- Pushes up the fork frame of a pallet truck; it never has to pull a load.
- Datum: the piston's upper face.
- The cast-iron piston has an M30 x 1.5 thread, 25.5 mm deep at most, under a recess for a 27.5 x 2 mm O-ring, 31 mm wide and 3.5 mm deep, that opens to 32 mm at the face.
- The load pin is 20 mm thick and level, 186 mm above the datum, in two lugs with 48 mm between them.
- A gland and wiper surround the rod from 120 to 156 mm when lowered. They are bored to suit it, up to 46 mm. Stroke: 120 mm.
- Up to 60 mm is free above the pin's axis.
- Force: 25 kN working, 29.5 kN at most. Dust on the exposed length.
- 150 a year.

With 29.5 kN on so short a rod, buckling is no issue. The diameter follows from the lugs and the gland. At 45 mm the rod nearly fills the 48 mm gap, so the pin is carried over most of its length: 41 mm between the eye's rounded edges, where it sees 29,500 / (20 × 41) = 36 MPa.

The eye is simply a 20.1 mm hole reamed across the bar, with no welded head. The rod ends 21 mm above its axis.

At the foot, a 40 mm shoulder bears on the piston outside the 32 mm recess. Its 452 mm² take the thrust at 65 MPa, so the M30 x 1.5 thread only holds the parts together. A relief behind the thread lets the shoulder seat. It is also the O-ring's seat: at 27.6 mm it leaves the 2 mm ring (31 - 27.6) / 2 = 1.7 mm, a squeeze of 15%.

C45 bar is turned, threaded and reamed. The running surface is ground and hard chromed against wear and dust, and both ends are tapered. Gland and wiper go on over the eye, after the piston. Sharp edges there would cut the wiper, so the eye's are rounded to 2 mm and polished.

The model, in build123d:

```python
"""Piston rod, upright along z. z = 0 is the axis of the cylinder's foot pin; the piston's upper face, the brief's datum, is at z = 84."""

from math import acos, dist, sin, tan
from build123d import *

RAM_FOOT, RAM_HEAD, RAM_ROD_D = (25, 405), (25, 675), 45
EYE = 20.1
X = Vector(1, 0, 0)
Y = Vector(0, 1, 0)
CUT = Mode.SUBTRACT


def face_up(edges):
    face = Face(Wire(edges))
    return face if face.normal_at().Z > 0 else -face


def outline(*corners):
    """A face through corners (x, y) or (x, y, radius)."""
    points, ends = [Vector(c[0], c[1]) for c in corners], []
    for k, corner in enumerate(corners):
        p = points[k]
        u, v = (points[k - 1] - p).normalized(), (points[(k + 1) % len(points)] - p).normalized()
        r, half = corner[2] if len(corner) > 2 else 0, acos(max(-1, min(1, u.dot(v)))) / 2
        ends.append((p + u * r / tan(half), p + (u + v).normalized() * (r / sin(half) - r), p + v * r / tan(half)) if r else (p, None, p))
    edges = []
    for (a, middle, b), following in zip(ends, ends[1:] + ends[:1]):
        if middle is not None:
            edges.append(Edge.make_three_point_arc(a, middle, b))
        if (following[0] - b).length > 1e-6:
            edges.append(Edge.make_line(b, following[0]))
    return face_up(edges)


def holes(d, spots, z0=-50, z1=50, on=Plane.XY):
    on = on if isinstance(on, Plane) else Plane(on)
    add([Solid.make_cylinder(d / 2, z1 - z0, Plane(on.from_local_coords((*p[:2], z0)), z_dir=on.z_dir)) for p in spots], mode=CUT)


def spin(*profile, mode=Mode.ADD, on=Plane.XY):
    """Revolves a profile of (diameter, z) or (diameter, z, radius) about z."""
    on = on if isinstance(on, Plane) else Plane(on)
    section = on.location * Plane.XZ.location * outline(*[(p[0] / 2, *p[1:]) for p in profile])
    add(Solid.revolve(section, 360, Axis(on.origin, on.z_dir)), mode=mode)


SIDE = Plane((0, 0, 0), x_dir=X, z_dir=-Y)  # sketches in (x, z)
RAM_LENGTH = dist(RAM_FOOT, RAM_HEAD)
RAM_FLOOR = 54
PISTON_T = 30

with BuildPart() as p:
    z = RAM_FLOOR + PISTON_T
    spin((0, RAM_FLOOR + 1), (28, RAM_FLOOR + 1), (30, RAM_FLOOR + 2), (30, z - 4), (27.6, z - 4), (27.6, z), (40, z), (40, z + 3), (RAM_ROD_D - 3, z + 3),  # M30 x 1.5
         (RAM_ROD_D, z + 7), (RAM_ROD_D, RAM_LENGTH + 17), (RAM_ROD_D - 3, RAM_LENGTH + 21), (0, RAM_LENGTH + 21))
    holes(EYE, [(0, RAM_LENGTH)], on=SIDE)
    fillet([e for e in p.edges() if abs(e.center().Z - RAM_LENGTH) < EYE / 2 + 1 and abs(e.center().Y) > EYE / 2], 2)  # the eye's edges, polished: the wiper slides over them

result = p.part
```
